- This part is the former on which a transformer coil is wound, and it then insulates the innermost winding from the earthed core leg.
- Datum: the leg's middle. The leg is 90 mm wide and 110 mm deep. The yokes above and below it are 330 mm apart, each lined with 2 mm of insulation.
- The finished coil is lowered over the leg. Wedges 5 mm thick and 20 mm wide are then driven between leg and tube at front and rear, 25 mm either side of the middle.
- The winding outside is 300 mm high, centred, of paper-wrapped strip 6.7 mm thick laid under tension.
- Every closed loop round the leg sees 4 V. The insulation must stand a 10 kV impulse.
- Hot spots reach 220 °C. The whole coil is varnished and baked.
- 2,400 a year are needed.

A metal former would be a shorted turn at 4 V, so the tube must insulate all the way round and still hold its shape at 220 °C. Glass cloth wound on a mandrel and bonded with baked varnish does both.

- **Bore 94 x 120 mm.** This leaves 2 mm at each side of the leg for lowering the coil. At front and rear it leaves the 5 mm that the wedges fill.
- **Wall 2 mm.** If the wall alone took the 10 kV impulse, it would see 10 / 2 = 5 kV/mm. This is to be proved by test.
- **Height 316 mm.** The tube stands 8 mm past the winding at each end. At the sides, the way from winding to leg round the tube's end is then 8 + 2 + 2 = 12 mm, where a flush tube would leave 4 mm. There are still 5 mm to each yoke's liner.
- **Corners.** They are rounded to 5 mm inside and 7 mm outside, so the strip bends round a curve and its paper isn't cut by an edge.

CAD program (OpenSCAD, mm):

```openscad
// Coil tube.

$fn = 96;

LIMB = 90;
STACK = 110;
WINDING_H = 300;
MARGIN = 8;  // the tube stands this far past the winding at each end
TUBE_H = WINDING_H + 2 * MARGIN;
TUBE_T = 2;
TUBE_R = 5;
TUBE_PLAY = 2;
WEDGE_T = 5;
BORE_X = LIMB / 2 + TUBE_PLAY;
BORE_Y = STACK / 2 + WEDGE_T;
eps = 0.01;

// Outline of the coil at a build over the tube's bore.
module girth(build) {
    offset(r = TUBE_R + build)
        square([2 * (BORE_X - TUBE_R), 2 * (BORE_Y - TUBE_R)], center = true);
}

difference() {
    linear_extrude(height = TUBE_H, center = true)
        girth(TUBE_T);
    linear_extrude(height = TUBE_H + 2 * eps, center = true)
        girth(0);
}
```
